Some cords in a rack must go through the front panel to the rear. This part lines the hole that they pass through and closes it when it is empty.

- Hole: 30 mm, punched in 1.5 mm steel. Powder coat takes it to about 29.9 mm and the sheet to 1.8 mm at most.
- Room in front: 21.7 mm from the hole's centre to the panel's upper and lower edges.
- Room behind: 20.2 mm from the centre to the panel's folds, which reach 8.5 mm back from the sheet. Stay within that depth.
- A plug with its boot, up to 14 x 14 mm, passes through.
- Empty, it closes at least three quarters of its opening. With a cord in it, it closes round the cord.
- No cord touches the steel edge.
- It goes in from the front by hand and stays in when cords are pulled either way.
- UL 94 V-0; 80,000 a year.

Going in by hand and then staying put suggests a soft part that folds through the hole. I choose a V-0 TPE, injection moulded in one piece.

A 38 mm rim stops it at the front. Behind the sheet a 32.5 mm lip overlaps the steel by 1.25 mm all round, and its taper down to 29 mm leads it in. The groove between them is 1.8 mm wide, for the thickest coated sheet, and its 29.9 mm floor covers the punched edge. The pull that the lip withstands has to be tested.

The bore is 26 mm; the plug's diagonal is 20. A 1 mm membrane across it is slit into six flaps that bend aside and spring back. The slits are 1 mm wide, so the mould forms them and nothing is cut later. With the 3 mm eye they leave about 14% open.

The mould needs no side slides: the plug that forms the bore withdraws first, then the lip folds inward and strips out.

The model, in CadQuery:

```python
"""Grommet. Origin on the axis, under the rim."""

import cadquery as cq

COAT_ROOM = 0.3  # for the powder on two faces and the die's scatter
SHEET = 1.5
PORT_D = 30
RIM_D, RIM_H, RIM_R, BORE_D = 38, 2, 1.2, 26
FLAP_TOP, FLAP_T = 0.5, 1  # the flaps' thickness
SLITS, SLIT_W, SLIT_END, EYE_D = 6, 1, 12.5, 3
NECK_D, NECK_H = PORT_D - 0.1, SHEET + COAT_ROOM  # fills the coated hole and spans the coated sheet
LIP_D, LIP_LAND, LIP_H, NOSE_D, MOUTH_D = 32.5, 0.6, 3.6, 29, 26.5

bore, neck, lip, nose_z = BORE_D / 2, NECK_D / 2, LIP_D / 2, -NECK_H - LIP_H
grommet = (
    cq.Workplane("XZ")
    .polyline([
        (bore, RIM_H), (bore, FLAP_TOP - FLAP_T), (MOUTH_D / 2, nose_z), (NOSE_D / 2, nose_z), (lip, -NECK_H - LIP_LAND),
        (lip, -NECK_H), (neck, -NECK_H), (neck, 0), (RIM_D / 2, 0), (RIM_D / 2, RIM_H),
    ])
    .close()
    .revolve(360, (0, 0, 0), (0, 1, 0))
    .faces(">Z").edges(cq.selectors.RadiusNthSelector(-1)).fillet(RIM_R)
)

# membrane, slit into flaps
flaps = (
    cq.Sketch()
    .circle(bore)
    .circle(EYE_D / 2, mode="s")
    .parray(SLIT_END / 2, 0, 360, SLITS)
    .slot(SLIT_END - SLIT_W, SLIT_W, mode="s")
)
membrane = cq.Workplane("XY").workplane(offset=FLAP_TOP).placeSketch(flaps).extrude(-FLAP_T)

result = grommet.union(membrane)
```
